A spherical steel buoy, 700 mm across with a 2 mm skin, is lifted and strapped down by two welded handles, 200 a year. Each sits 21° above the equator, seen from the hull's centre, on two feet that run up the shell 88 mm apart; a doubler inside is plug-welded to each foot 12 mm above and below that latitude, and a rung fills the space between the feet. One handle must bear 2100 N, pulling upward and leaning 30° in toward the hull's axis, or 1400 N outward and 45° down. A hook 25 mm thick must pass behind the bar, and transport posts stand 356 mm from the hull's axis. The handle lives in sea water.

The lift decides the bar. Each leg takes 1050 N on a lever of about 40 mm from the end of its welded foot. In 14 mm bar that bends at 42,200 N·mm / 269 mm³ = 157 MPa, or about 165 with the direct pull. Bar of 12 mm would reach 249 MPa, above the 205 or so at which 316 yields.

The handle is one piece of round 316, bent to a hoop with 21 mm bends and painted with the hull. Its feet are 36 mm long to the corner of the bend and lie along the shell, which gives the plug welds a line to hold. From there the legs kink 42° outward for 50 mm. This leaves about 35 mm between crossbar and shell for the hook, and still keeps the hoop about 6 mm inside the posts.

CAD program (CadQuery, mm):

```python
"""Lifting handle. The origin lies midway between its feet, 354.3 from the hull's centre; x runs out along the line 21 degrees above the equator."""

from math import cos, radians, sin, tan
import cadquery as cq

HANDLE_BAR = 14
HANDLE_SPAN = 88
HANDLE_BEND = 21
HANDLE_FOOT = 36
HANDLE_LEG = 50
HANDLE_KINK = 42


def bar_path(points, radius):
    """Centre line of a bar that is bent at these corners."""
    points = [cq.Vector(*p) for p in points]
    edges = []
    start = points[0]
    for before, corner, after in zip(points, points[1:], points[2:]):
        back = (before - corner).normalized()
        ahead = (after - corner).normalized()
        setback = radius / tan(back.getAngle(ahead) / 2)
        bend_start = corner + back * setback
        bend_end = corner + ahead * setback
        edges.append(cq.Edge.makeLine(start, bend_start))
        edges.append(cq.Edge.makeTangentArc(bend_start, back * -1, bend_end))
        start = bend_end
    edges.append(cq.Edge.makeLine(start, points[-1]))
    return cq.Wire.assembleEdges(edges)


def handle_corners():
    """A hoop whose two feet lie along the shell; x is outward, z along the feet."""
    knee = HANDLE_FOOT / 2
    top_x, top_z = HANDLE_LEG * sin(radians(HANDLE_KINK)), knee + HANDLE_LEG * cos(radians(HANDLE_KINK))
    side = [(0, -knee), (0, knee), (top_x, top_z)]
    return [(x, -HANDLE_SPAN / 2, z) for x, z in side] + [(x, HANDLE_SPAN / 2, z) for x, z in side[::-1]]


result = (
    cq.Workplane("XY", origin=handle_corners()[0])
    .circle(HANDLE_BAR / 2)
    .sweep(bar_path(handle_corners(), HANDLE_BEND))
)
```
